The signal board in a drone's nose needs a holder that also serves as the mould for its potting. Datum: the middle of the holder's mounting face, x along the board.

The board is 220 x 60 x 1.6 mm, with 3.2 mm holes at x = -104, 0 and 104, y = ±25. Solder points stand up to 3 mm below it. Soft polyurethane must cover its top by 4 mm or more and surround its edges.

The frame offers four posts of 8 mm, flat on top and tapped M4, at x = ±122, y = ±20. The holder stands on edge there, y up and its open side forward. The frame's flanges end 2 mm behind the mounting face, at y = ±32 to ±38. The nose deck lies above y = 36, and four of its bosses reach lower: two at x = ±43 down to y = 29, 12.9 mm in front of the mounting face, and two of 7 mm at x = ±116 down to y = 24, 12.8 mm in front of it. The load is the potted board's own weight, shaken by the rotors. The aircraft is hosed down, and the potting alone keeps water out. One per aircraft, 20,000 a year.

An open box that carries its own lugs is a simple moulding: PA6-GF30, with no slides.

The floor is 2.5 mm thick and the walls 2.2 to 2.7 mm, with 1.5 degrees of draft inside and out. The room is 1 mm larger than the board all round at the top, so the potting runs down past the edges. Six bosses of 6.5 mm hold the board 3.5 mm above the floor, clear of the solder. The walls end 12.4 mm up, 0.5 mm short of the deck's bosses at x = ±43 and 1.3 mm clear of those at x = ±116. Filled 0.4 mm short of the rim, the potting covers the board's top by 4.4 mm.

The bosses' 2.4 mm bores are closed below, each by a pad 6.5 mm wide and 1 mm thick under the floor. In open bores, self-tapping screws would seal well enough for the potting to be poured, but not against water: the core of an ST2.9 screw is 2.2 mm, so a gap of 0.1 mm would wind up along the thread to the bare laminate in the board's holes, where no potting reaches. The pads end 1 mm short of the level of the frame's flanges. ST2.9 x 6.5 screws reach 4.9 mm into the 6 mm bores; the next length, 9.5 mm, would reach 7.9 mm and pierce the pads.

Four lugs, 3 mm thick with 4.5 mm holes, reach past the ends to the posts, so the mounting screws stay outside the potting.

The model, in build123d:

```python
"""Board tray."""

import math
from collections import namedtuple
from build123d import *

def tan(angle):
    return math.tan(math.radians(angle))


DRAFT = 1.5
CORNER_R = 1.5
CLEAR = {2: 2.4, 2.5: 2.9, 3: 3.4, 4: 4.5, 5: 5.5, 6: 6.6}
End = namedtuple("End", "name way hinge tilt roll sweep reach fold")
FRONT = End("front", -1, (222, -305, 460), 8, 3, 30.5, 768, 117.5)
REAR = End("rear", 1, (230, 158, 566), 11, 8.5, 42.5, 785, 130.5)
BOARD_POSTS = {FRONT: (32, ((122, 20), (-122, 20), (-122, -20), (122, -20))), REAR: (118, ((104, -17), (-104, -17), (66, 19), (-66, 19)))}
SIGNAL_BOARD = (110, 30)  # half sizes
TRAY_FLOOR = 2.5
TRAY_SEAT = 6
TRAY_H = 12.4
TRAY_WALL = 2.5
TRAY_PLAY = 1
SIGNAL_SCREWS = tuple((x, y) for x in (-104, 0, 104) for y in (-25, 25))
CUT = Mode.SUBTRACT


def corners(x, y):
    return [(x, y), (-x, y), (-x, -y), (x, -y)]


def outline(points, plane=Plane.XY, r=0, inset=0):
    if sum(a[0] * b[1] - a[1] * b[0] for a, b in zip(points, [*points[1:], points[0]])) < 0:
        points = points[::-1]
    with BuildSketch(plane) as sketch:
        Polygon(*points, align=None)
        if inset:
            offset(amount=-inset, kind=Kind.INTERSECTION)
        if r:
            fillet(sketch.vertices(), r - inset)
    return sketch.sketch


def turned(profile, mode=Mode.ADD, on=Plane.XY):
    """Revolves (radius, height) points about the plane's normal."""
    return revolve(outline(profile, Plane(on.origin, on.x_dir, -on.y_dir)), Axis(on.origin, on.z_dir), mode=mode)


def post(at, d, z0, z1, draft=0, mode=Mode.ADD, on=Plane.XY):
    """A round boss or hole of diameter d at z0, which narrows toward z1 by its draft."""
    r1 = d / 2 - abs(z1 - z0) * tan(draft)
    turned([(0, z0), (d / 2, z0), (r1, z1), (0, z1)], mode, Plane(on.from_local_coords((*at, 0)), on.x_dir, on.z_dir))


def pad(points, z0, z1, draft=0, r=0, mode=Mode.ADD, on=Plane.XY, inset=0):
    """A pad or pocket with that outline at z0, which narrows toward z1 by its draft."""
    base = outline(points, on.offset(z0), r, inset)
    if draft:
        return loft([base, outline(points, on.offset(z1), r, inset + abs(z1 - z0) * tan(draft))], ruled=True, mode=mode)
    return extrude(base, z1 - z0, dir=on.z_dir, mode=mode)


def block(x0, x1, y0, y1, z0, z1, draft=0, r=0, mode=Mode.ADD, on=Plane.XY):
    return pad([(x0, y0), (x1, y0), (x1, y1), (x0, y1)], z0, z1, draft, r, mode, on)


def dish(points, z0, z1, draft, r, blend=CORNER_R, mode=CUT, on=Plane.XY, inset=0):
    """A pocket, or a pad, whose edges at z1 are rounded to blend."""
    with BuildPart() as body:
        pad(points, z0, z1, draft, r, on=on, inset=inset)
        fillet(body.faces().sort_by(Axis(on.origin, on.z_dir * (z1 - z0)))[-1].edges(), blend)
    add(body.part, mode=mode)


def tray_room(shape):
    with BuildPart() as room:
        dish(shape, TRAY_H, TRAY_FLOOR, DRAFT, 0.8, TRAY_WALL / 2, Mode.ADD, inset=-TRAY_PLAY)
    return room.part


shape = corners(*SIGNAL_BOARD)
with BuildPart() as piece:
    pad(shape, 0, TRAY_H, DRAFT, 0.5, inset=-TRAY_PLAY - TRAY_WALL)
    for lx, ly in BOARD_POSTS[FRONT][1]:
        block(lx - math.copysign(18, lx), lx + math.copysign(7, lx), ly - 7, ly + 7, 0, 3, DRAFT, 6)
        post((lx, ly), CLEAR[4], 0, 3, -1, CUT)
    add(tray_room(shape), mode=CUT)
    for at in SIGNAL_SCREWS:
        post(at, 6.5, TRAY_FLOOR, TRAY_SEAT, DRAFT)
        post(at, 6.5, 0, -1, DRAFT)  # closes the bore below, against water
        post(at, 2.4, 0, TRAY_SEAT, 0, CUT)

result = piece.part
```
